A robot's power and signal sockets must come off its rear panel together, with their wires still attached. Measure from the power socket's centre: the signal socket is 40 mm below. The panel's opening is 49 mm wide around the power socket and 37 mm around the signal socket. Its M4 threads are 25 mm to each side, 22 mm above and 56 mm below. The sockets have M36 and M25 bodies with flanges of 41 and 30 mm. Each has a lug 3 mm wide and 1.2 mm high, on the same side, to stop it turning. The locknuts are hexagons, 40 and 29 mm across flats. Plugs are pushed in and pulled out by hand. 800 robots are built yearly.

Both sockets need one carrier that closes the panel's opening from outside. A laser-cut plate of 1.9 mm DC01 sheet, 61 × 91 mm, overlaps that opening by 6 mm at the sides and 4 mm at top and bottom. When it is unscrewed, sockets and locknuts come out through the opening as one unit.

The holes are 36.3 and 25.3 mm, 0.3 mm over the threads. Each has a notch 3.3 mm wide for the socket's lug, so tightening its locknut can't turn it and twist the wires behind. At 40 mm between centres, the two flanges stay 4.5 mm apart.

Four 4.5 mm holes near the corners take the screws. The push on a plug presses the plate on the panel behind, and the screws hold it against the pull.

The part in build123d (millimetres):

```python
"""Sub-plate. The power socket's centre is at (45, 108), y points up the panel, and z = 0 is the outside face."""

import math
from collections import namedtuple
from build123d import *

LEAD_IN = 0.5
SHEET = 1.9
PITCH = {3: 0.5, 4: 0.7, 5: 0.8, 6: 1, 8: 1.25, 10: 1.5, 12: 1.75}
CLEAR = {3: 3.4, 4: 4.5, 5: 5.5, 6: 6.6, 8: 9, 10: 11}
Z = Vector(0, 0, 1)
ADD = Mode.ADD
CUT = Mode.SUBTRACT


def polar(r, angle, about=(0, 0)):
    return about[0] + r * math.cos(math.radians(angle)), about[1] + r * math.sin(math.radians(angle))


def grid(us, vs):
    return [(u, v) for u in us for v in vs]


def swung(spots, angle, about=(0, 0)):
    """Spots (or circles) turned about the origin, then shifted to about."""
    c, s = polar(1, angle)
    return [(about[0] + u * c - v * s, about[1] + u * s + v * c, *rest) for u, v, *rest in spots]


def disc(d, at=(0, 0)):
    return [(*at, d / 2)]


def rounded(points):
    """The circles of a polygon whose corners are (u, v) or (u, v, radius)."""
    points = [(*p, 0)[:3] for p in points]
    if sum(a[0] * b[1] - a[1] * b[0] for a, b in zip(points, points[1:] + points[:1])) < 0:
        points.reverse()
    circles = []
    for before, (u, v, r), after in zip(points[-1:] + points, points, points[1:] + points[:1]):
        a, b = (Vector(p[0] - u, p[1] - v).normalized() for p in (before, after))
        centre = Vector(u, v) + (a + b).normalized() * (r / math.sin(math.radians(a.get_angle(b)) / 2))
        circles.append((centre.X, centre.Y, math.copysign(r, b.cross(a).Z)))
    return circles


def rect(u0, u1, v0, v1, r=0):
    return rounded([(u0, v0, r), (u1, v0, r), (u1, v1, r), (u0, v1, r)])


def tangents(circles):
    """The straight runs of a string round circles, each from one circle to the next."""
    runs = []
    for (u0, v0, r0), (u1, v1, r1) in zip(circles, circles[1:] + circles[:1]):
        out = math.degrees(math.atan2(v1 - v0, u1 - u0) - math.acos((r0 - r1) / math.hypot(u1 - u0, v1 - v0)))
        runs.append((Vector(polar(r0, out, (u0, v0))), Vector(polar(r1, out, (u1, v1)))))
    return runs


def outline(circles):
    """The face that a string makes round circles (u, v, r), anticlockwise; a negative r is a hollow."""
    if len(circles) == 1:
        return Face(Wire.make_circle(circles[0][2], Plane((*circles[0][:2], 0))))
    runs, edges = tangents(circles), []
    for (a, b), (c, _) in zip(runs, runs[1:] + runs[:1]):
        edges.append(Edge.make_line(a, b))
        if (c - b).length > 1e-6:
            edges.append(Edge.make_tangent_arc(b, b - a, c))
    return Face(Wire(edges))


def pad(site, circles, height, mode=ADD, draft=0):
    """Extrudes an outline from a face, outward or (negative) inward."""
    sketch, way = site.plane * outline(circles), site.way * math.copysign(1, height)
    extrude(sketch if sketch.normal_at().dot(way) > 0 else -sketch, abs(height), dir=way, taper=draft, mode=mode)


def spin(profile, at=Location(), mode=ADD):
    """Revolves a profile of (r, z) or (r, z, radius) about the z axis of a place."""
    revolve(at * (Plane.XZ * outline(rounded(profile))), Plane(at).location.z_axis, mode=mode)


Hole = namedtuple("Hole", "kind site spots d depth cored", defaults=[0])


def hole_profile(hole):
    """Half the section of a hole. A blind thread is drilled three pitches deeper, a blind dowel hole 1 mm."""
    r, depth = hole.d / 2, hole.depth
    if hole.kind in ("tap", "ream"):
        core, more = (r - PITCH[hole.d] / 2, 3 * PITCH[hole.d]) if hole.kind == "tap" else (r - 0.1, 1)
        return [(0, 0), (r, 0), (r, -depth), (core, -depth), (core, -depth - more), (0, -depth - more - core * math.tan(math.radians(20)))]
    if hole.kind == "ream in a jig":
        return [(0, 0), (r, 0), (r, -depth - 1), (0, -depth - 1 - r * math.tan(math.radians(31)))]
    mouth = [(r + LEAD_IN, 0), (r, -LEAD_IN)] if hole.kind == "seat" else [(r, 0)]
    return [(0, 0), *mouth, (r, -depth), (0, -depth)]


def machine(cuts):
    """Takes faces, pockets, bores and holes off the part, one after the other."""
    for cut in cuts:
        with BuildPart() as tool:
            if isinstance(cut, Hole):
                spin(hole_profile(cut))
            else:
                pad(cut.site, cut.circles, cut.rise)
                if cut.island:
                    pad(cut.site, cut.island, cut.rise, CUT)
        with Locations(*([cut.site.at(spot) for spot in cut.spots] if isinstance(cut, Hole) else [Location()])):
            add(tool.part, mode=CUT)


Stop = namedtuple("Stop", "inner outer start end thick buffer")  # radii, angles of the square ends, thickness; each buffer's width, height and thickness


def sector(inner, outer, start, end):
    """A piece of a ring between two angles."""
    arcs = [Edge.make_three_point_arc(*[polar(r, a) for a in (p, (p + q) / 2, q)]) for r, p, q in ((outer, start, end), (inner, end, start))]
    return Face(Wire([arcs[0], Edge.make_line(arcs[0] @ 1, arcs[1] @ 0), arcs[1], Edge.make_line(arcs[1] @ 1, arcs[0] @ 0)]))


Plate = namedtuple("Plate", "thick edge holes cuts", defaults=[(), ()])  # edge and holes are outlines


def holes(spots, d):
    return [disc(d, spot) for spot in spots]


SUB_PLATE_SCREWS = grid((20, 70), (52, 130))
POWER_SOCKET = (45, 108)
SIGNAL_SOCKET = (45, 68)
SOCKETS = {  # thread, height, and what it is; the insert is 5 smaller than the thread
    "Power socket": (36, 40, "circular power socket, 24 contacts of size 16, 250 V 13 A, keyed"), "Signal socket": (25, 30, "circular signal socket, 37 contacts of size 22, 50 V 3 A, keyed"),
    "Ethernet socket": (16, 35, "circular Ethernet socket, 8 pins, keyed, with cap"), "Sensor socket": (16, 22, "circular socket for a force sensor, 6 pins, keyed"),
    "Air bulkhead": (12, 13, "push-in bulkhead union for 6 mm tube, 1 MPa")}
SOCKET_KEY = (1.2, 3)  # the lug that keeps a socket from turning: height and width


def keyed_hole(name, spot):
    d, (height, width) = SOCKETS[name][0], SOCKET_KEY
    return [disc(d + 0.3, spot), swung(rect(0, d / 2 + height + 0.3, -width / 2 - 0.15, width / 2 + 0.15, 0.3), 0, spot)]


SUB_PLATE = Plate(SHEET, rect(14.5, 75.5, 45.5, 136.5, 4), [*holes(SUB_PLATE_SCREWS, CLEAR[4]), *keyed_hole("Power socket", POWER_SOCKET), *keyed_hole("Signal socket", SIGNAL_SOCKET)])


def blank(plate):
    """The face that the laser cuts."""
    with BuildSketch() as sketch:
        add(sector(*plate.edge[:4]) if isinstance(plate.edge, Stop) else outline(plate.edge))
        for hole in plate.holes:
            add(outline(hole), mode=CUT)
    return sketch.face()


plate = SUB_PLATE

with BuildPart() as part:
    extrude(blank(plate), plate.thick, dir=Z)
    machine(plate.cuts)

result = part.part
```
